Two toothed belts in a robot's wrist run between fixed pulleys, so each needs an idler on its back that a fitter can set to take up or give at least 2 mm of belt. This piece carries the idler's ball bearing, 25 x 47 x 16 mm, and stands on a flat seat with one M6 thread; one of the seats is only 20 mm across. The belt's middle runs 12 mm above the seat. A belt drives with up to 590 N, and 800 pieces are needed a year.

With one screw and no slide, the simplest adjuster is a turned post with its screw hole off centre. The hole lies 3 mm from the axis, and a quarter turn from the middle gives or takes at least 2.3 mm of belt.

The bearing must sit at 4–20 mm to be centred on the belt, so a 31 mm collar 4 mm high carries its inner ring. A circlip groove above the bearing keeps it down with 0.2 mm of play: 0.1 mm below the circlip and 0.1 mm that the circlip has in its groove. The post is 24.98 mm, so the bearing slides on by hand.

The M6 head is sunk 6.5 mm into the top. A blind 4 mm hole, 8 mm from the axis on the other side, takes a pin spanner that holds the setting while the screw is tightened.

C45, turned and blackened, is hard enough under the screw head.

CAD program (CadQuery, mm):

```python
"""Idler eccentric."""

import cadquery as cq

LEAD_IN = 0.5
TIGHT = 0.02  # comes off the post, so that the bearing slides on
CLEAR = {3: 3.4, 4: 4.5, 5: 5.5, 6: 6.6, 8: 9, 10: 11, 12: 13.5, 16: 17.5}
SINK = {5: (10, 5.5), 6: (11, 6.5), 8: (15, 9), 10: (18, 11), 12: (20, 13), 16: (26, 17)}
BEARINGS = {"6005": (25, 47, 12), "63005": (25, 47, 16), "6009": (45, 75, 16), "6010": (50, 80, 16), "61806": (30, 42, 7), "61816": (80, 100, 10),  # bore, outside, width
            "6901": (12, 24, 6), "6703": (17, 23, 4), "6706": (30, 37, 4), "NNF 5008": (40, 68, 38)}
CIRCLIP = {25: (23.9, 1.2, 1.3), 40: (37.5, 1.75, 1.85)}  # DIN 471: groove, thickness, groove width
IDLER_THROW = 3
IDLER_COLLAR = 4
IDLER_HEAD = 3.5
IDLER_W = BEARINGS["63005"][2]
ECCENTRIC_L = IDLER_COLLAR + IDLER_W + IDLER_HEAD

collar = cq.Workplane("XY").circle(31 / 2).extrude(IDLER_COLLAR).edges("%CIRCLE").chamfer(LEAD_IN)
post = (
    cq.Workplane("XY", origin=(0, 0, IDLER_COLLAR))
    .circle((BEARINGS["63005"][0] - TIGHT) / 2)
    .extrude(ECCENTRIC_L - IDLER_COLLAR)
    .faces(">Z").edges().chamfer(LEAD_IN)
)
groove = (
    cq.Workplane("XY", origin=(0, 0, IDLER_COLLAR + IDLER_W + 0.1))
    .circle(31 / 2)
    .circle(CIRCLIP[25][0] / 2)
    .extrude(CIRCLIP[25][2])
)

result = (
    collar.union(post)
    .cut(groove)
    .faces(">Z").workplane(origin=(0, 0, ECCENTRIC_L))
    .pushPoints([(0, IDLER_THROW)])
    .cboreHole(CLEAR[6], *SINK[6])
    .faces(">Z").workplane(origin=(0, 0, ECCENTRIC_L))
    .pushPoints([(0, -8)])
    .hole(4, 6)  # for a pin spanner
)
```
